- A step of a service ladder in a clean room.
- It spans two round aluminium stiles of 38.1 mm, at 545 mm centres, which lean 14° from upright. It is joined to them for good and must lie level.
- Steps follow each other at 262 mm.
- One foot of a technician with tools: 1,200 N at mid-span.
- 300 a year.

The clear span between the stiles is 545 - 38.1 = 506.9 mm. With 1,200 N in the middle the bending moment is 1,200 x 507 / 4 = 152 N m. A flat strip of 3 mm sheet, 115 wide, would see about 860 N/mm² and fold up. With its long edges turned down 45 mm, the same sheet sees about 46.

So the tread is a shallow pan: 3.04 mm 5052, laser cut and folded, 115 deep from front to back. This alloy folds at a 5 mm inside radius without cracking, and it welds to the stiles.

The short ends are turned down as well. Below the bend, they give each stile a flat face 37 high to be welded to, in place of a thin edge. The corners stay open, which saves four welds. The pan is open below, so it holds no cleaning water.

A damp sole can slip on smooth sheet, so the top gets a non-slip surface: resilient tape without grit, which would shed particles, cut to 480 x 90 with round corners and stuck on the flat top after welding and finishing. The flat is 491 x 99, so the tape's edges stay clear of the bends, where they would lift. Worn tape is peeled off and replaced.

The model, in FreeCAD:

```python
"""Tread."""

import math

import FreeCAD as App
import Part
from FreeCAD import Vector

PLATE_3 = 3.04
STILE_X = (125, 670)
LADDER_D = 38.1
TREAD_DEPTH = 115
TREAD_T = 45
TREAD_HALF = (STILE_X[1] - STILE_X[0] - LADDER_D) / 2
TREAD_BEND = 5


def bent(half, reach, t, r):
    """Folded sheet, with its top at z = 0 and a flange down at x = -half and x = half; it runs from y = -reach to reach."""
    fold = r + t
    x = half - fold  # where the flat top ends and the bends begin
    diagonal = math.sqrt(0.5)

    def point(u, w):
        return Vector(u, -reach, w)

    def line(a, b):
        return Part.LineSegment(point(*a), point(*b)).toShape()

    def bend(side, radius):
        return Part.Arc(
            point(side * (x + radius), -fold),
            point(side * (x + radius * diagonal), -fold + radius * diagonal),
            point(side * x, -fold + radius),
        ).toShape()

    edges = [
        line((-half, -TREAD_T), (-half, -fold)),
        bend(-1, fold),
        line((-x, 0), (x, 0)),
        bend(1, fold),
        line((half, -fold), (half, -TREAD_T)),
        line((half, -TREAD_T), (half - t, -TREAD_T)),
        line((half - t, -TREAD_T), (half - t, -fold)),
        bend(1, r),
        line((x, -t), (-x, -t)),
        bend(-1, r),
        line((-half + t, -fold), (-half + t, -TREAD_T)),
        line((-half + t, -TREAD_T), (-half, -TREAD_T)),
    ]
    return Part.Face(Part.Wire(edges)).extrude(Vector(0, 2 * reach, 0))


# each pair of flanges stops short of the other pair's bends
fold = TREAD_BEND + PLATE_3
ends = bent(TREAD_HALF, TREAD_DEPTH / 2 - fold, PLATE_3, TREAD_BEND)
sides = bent(TREAD_DEPTH / 2, TREAD_HALF - fold, PLATE_3, TREAD_BEND)
sides.rotate(Vector(0, 0, 0), Vector(0, 0, 1), 90)
tread = ends.fuse(sides).removeSplitter()  # the non-slip tape on its flat top, 480 x 90, isn't drawn

result = tread
Part.show(result)
```
